Where the lead leaves a servo's housing we need a seal that also takes the pull on the lead. The housing is hosed down (IP65).

Origin: the lead's axis at the wall's outer face. The lead is round, Ø6.5. The wall is 2 mm thick and has a slot that is open at the top: its foot is 5 mm below the axis, 10 mm wide with R4.5 corners, and it widens evenly to 12 mm at its mouth, 25 mm above the axis. A flat cover closes the mouth. Inside, a deck lies close to the wall from 12 mm above the axis upward. A 1 mm sealing cord runs round the inner edge of the wall's top, in a rebate 1.2 wide and 0.8 deep, and has to cross the slot unbroken.

The part is put on the lead first and slides down the slot during assembly. Outside, keep within 14 mm of the wall. 500 a year.

Weather and a squeeze that lasts for years point to EPDM, compression-moulded in two halves that part on the lead's plane, with a core pin for the bore.

A tongue fills the slot and is 0.25 mm oversize all round. The slot's taper lets it slide in freely and wedge at the end, and the cover presses on the 0.25 mm that stands proud. The sealing cord's rebate is carried across the tongue's top.

Flanges 1.5 mm thick overlap the slot by 2 mm on both faces of the wall, so a pull either way lands on aluminium. The inner one stops at 12 mm above the axis, under the deck, which backs the tongue from there up.

The bore is 6.2 mm on a 6.5 mm lead. Inside, a Ø8.6 neck 3.5 mm long takes a cable tie that grips the lead. Outside, a ribbed boot tapers over 12 mm to soften the bend.

CAD program (OpenSCAD, mm):

```openscad
// Grommet. Slides down the case's slot with the gearbox, and is pressed home by the cover; z = 0 is the wall's outside, and y is up.

$fn = 96;
eps = 0.01;

wall = 2;
case_h = 55;
rebate_w = 1.2;
rebate_h = 0.8;
// the lead's slot, open to the joint face
entry_z = 30;
slot_foot_w = 10;
slot_mouth_w = 12;
slot_r = 4.5;
belly_z = -13;
jacket_d = 6.5;
grommet_flange_t = 1.5;
grommet_flange_w = 2;
grommet_squeeze = 0.25;
grommet_grip = 0.3;
grommet_neck_d = 8.6;
grommet_neck_l = 3.5;

// The right-hand points, going toward +y, followed by their mirror images.
function both_sides(right) =
    concat(right, [for (i = [len(right) - 1 : -1 : 0]) [-right[i][0], right[i][1]]]);

function step(d, z0, z1) = [[d, z0], [d, z1]];

// The lead's slot about the lead's axis; it widens toward its mouth, so that the grommet wedges in.
module slot_outline(grow = 0, top = case_h - entry_z) {
    depth = slot_foot_w / 2;
    at_top = depth + (slot_mouth_w - slot_foot_w) / 2 * (top + depth) / (case_h - entry_z + depth);
    r = slot_r + grow;
    lean = atan2(at_top - depth, top + depth + grow);
    centre = [depth + grow - r * tan(45 - lean / 2), -depth - grow + r];
    steps = $fn / 4;
    corner = [for (i = [0 : steps])
        let (a = -90 + (90 - lean) * i / steps)
        centre + r * [cos(a), sin(a)]];
    polygon(both_sides(concat(corner, [[at_top + grow, top]])));
}

// A solid turned about Z from (diameter, z) points.
module blank(profile) {
    rotate_extrude()
        polygon(concat(
            [[0, profile[0][1]]],
            [for (p = profile) [p[0] / 2, p[1]]],
            [[0, profile[len(profile) - 1][1]]]
        ));
}

grommet_bore = jacket_d - grommet_grip;
grommet_inside = -wall - grommet_flange_t;
grommet_end = grommet_inside - grommet_neck_l;

top = case_h - entry_z + grommet_squeeze;
ribs = [for (k = [0 : 3])
    each concat(
        step(10.4 - 0.6 * k, 2 + 2.5 * k, 3.5 + 2.5 * k),
        step(9 - 0.4 * k, 3.5 + 2.5 * k, 4.5 + 2.5 * k)
    )];
ribs_end = ribs[len(ribs) - 1][1];

difference() {
    union() {
        difference() {
            translate([0, 0, -wall])
                linear_extrude(wall)
                    slot_outline(grommet_squeeze, top);
            // carries the sealing ring's rebate across the slot
            translate([-slot_mouth_w, case_h - entry_z - rebate_h, -wall - eps])
                cube([2 * slot_mouth_w, 2 * rebate_h, rebate_w + eps]);
        }
        linear_extrude(grommet_flange_t)
            slot_outline(grommet_flange_w, top);
        // ends under the deck, whose rim backs the tongue from there up
        translate([0, 0, grommet_inside])
            linear_extrude(grommet_flange_t)
                slot_outline(grommet_flange_w, case_h + belly_z - entry_z);
        blank(concat(step(grommet_neck_d, grommet_end, 0), step(11.5, 0, 2), ribs));
    }
    translate([0, 0, grommet_end - eps])
        cylinder(d = grommet_bore, h = ribs_end - grommet_end + 2 * eps);
}
```
